A mower's coolers breathe through a cage at the tail that swings open like a door. This is the cage's side wall on the hinge side. Dimensions are in mm, back and up from its lower front corner.

- Its outline runs through (0, 0), (0, 579), (35, 631), (230, 645), (292, 578) and (119, 0). The cage's other sheets meet it all along this line, except on the front edge from 0 up to 552, where the cage is open toward the coolers.
- Three hinge leaves lie on its outside, each with two M5 screws, 14 back, at heights 88 and 122, 246 and 280, 455 and 489.
- A wire mesh lies inside, with M5 screws at (137, 625), (251, 603), (39, 601), (244, 463), (151, 424), (30, 463), (30, 322), (88, 241), (166, 202), (30, 219) and (79, 51).
- At least 45 % of the face is open to air.
- The hinges carry a cage of up to 10 kg.
- Outdoors, with frequent washing.

The load is small: 10 kg on three hinges. What matters is air and a wall that stays flat, so I use 2 mm S235, laser-cut, with no bends. The neighbouring sheets are welded along its edge and stiffen it, all but the front edge below 552, which stays free. The welded cage is painted, as bare S235 would rust outdoors.

The hinges sit along that free edge. The cage's middle lies 271 mm to their side, so 10 kg pulls the top hinge outward and pushes the bottom one inward with 98 x 271 / 367 = 72 N. Suppose that the 41 mm strip in front of the windows bore this alone, pinned at 0 and 552. It would bend with 72 x 367 / 552 x 105 = 5,000 Nmm, which is some 220 MPa beside a screw hole, and S235 yields at 235. The far side of the open cage would sag some 13 mm, and must be lifted that much to latch. The struts and the whole sheet below the windows make both less.

Three windows open about 55 % of the face. Between them I leave slanting struts instead of one large hole. The upper strut is some 21 mm wide, and the struts carry mesh screws, so the mesh is held in its middle as well as round its rim. The windows' corners have 4 mm radii.

The mesh gets plain 5.5 mm holes, since its screws take loose nuts inside. The six hinge holes are 6.4 mm, for pressed-in M5 nuts. The hinges can then be screwed on from outside with the cage in place.

CAD program (CadQuery, mm):

```python
"""Hinge side. x runs forward and z up; the wall's lower front corner lies at x = -213, z = 440, and y = 0 is the middle of the sheet."""

import cadquery as cq

RIGHT, LEFT = -1, 1
SIDES = (RIGHT, LEFT)
CLEAR = {4: 4.5, 5: 5.5, 6: 6.6, 8: 9, 10: 11, 12: 13.5, 14: 15.5, 16: 17.5}  # ISO 273 clearance holes
CLINCH_HOLE = 6.4  # for a self-clinching nut M5
SKIN_T = 2
CAGE_X, CAGE_Z = -213, 440
CAGE = [(CAGE_X, 1019), (-248, 1071), (-443, 1085), (-505, 1018), (-332, CAGE_Z), (CAGE_X, CAGE_Z)]
CAGE_WINDOWS = [[(-430, 1060), (-478, 1011), (-464, 966), (-254, 782), (-254, 1020), (-272, 1048)], [(-452, 927), (-356, 612), (-262, 759)], [(-254, 736), (-349, 588), (-324, 505), (-254, 505)]]
CAGE_SCREWS = [(-350, 1065), (-464, 1043), (-252, 1041), (-457, 903), (-364, 864), (-243, 903), (-243, 762), (-301, 681), (-379, 642), (-243, 659), (-292, 491)]
HINGE_AXIS = (-209, -271)
HINGE_Z = (545, 703, 912)
HINGE_SCREW = (18, 17)


def holes(diameter, points):
    """Round holes of one diameter."""
    return cq.Workplane("XZ").pushPoints(points).circle(diameter / 2).extrude(SKIN_T, both=True)


seats = [(HINGE_AXIS[0] - HINGE_SCREW[0], z + up * HINGE_SCREW[1]) for z in HINGE_Z for up in SIDES]

side = (
    cq.Workplane("XZ")
    .polyline(CAGE)
    .close()
    .extrude(SKIN_T / 2, both=True)
    .edges("|Y exc (>X and <Z)")
    .fillet(2 * SKIN_T)
)
for window in CAGE_WINDOWS:
    side = side.cut(cq.Workplane("XZ").polyline(window).close().extrude(SKIN_T, both=True).edges("|Y").fillet(4))
side = side.cut(holes(CLEAR[5], CAGE_SCREWS))
side = side.cut(holes(CLINCH_HOLE, seats))

result = side
```
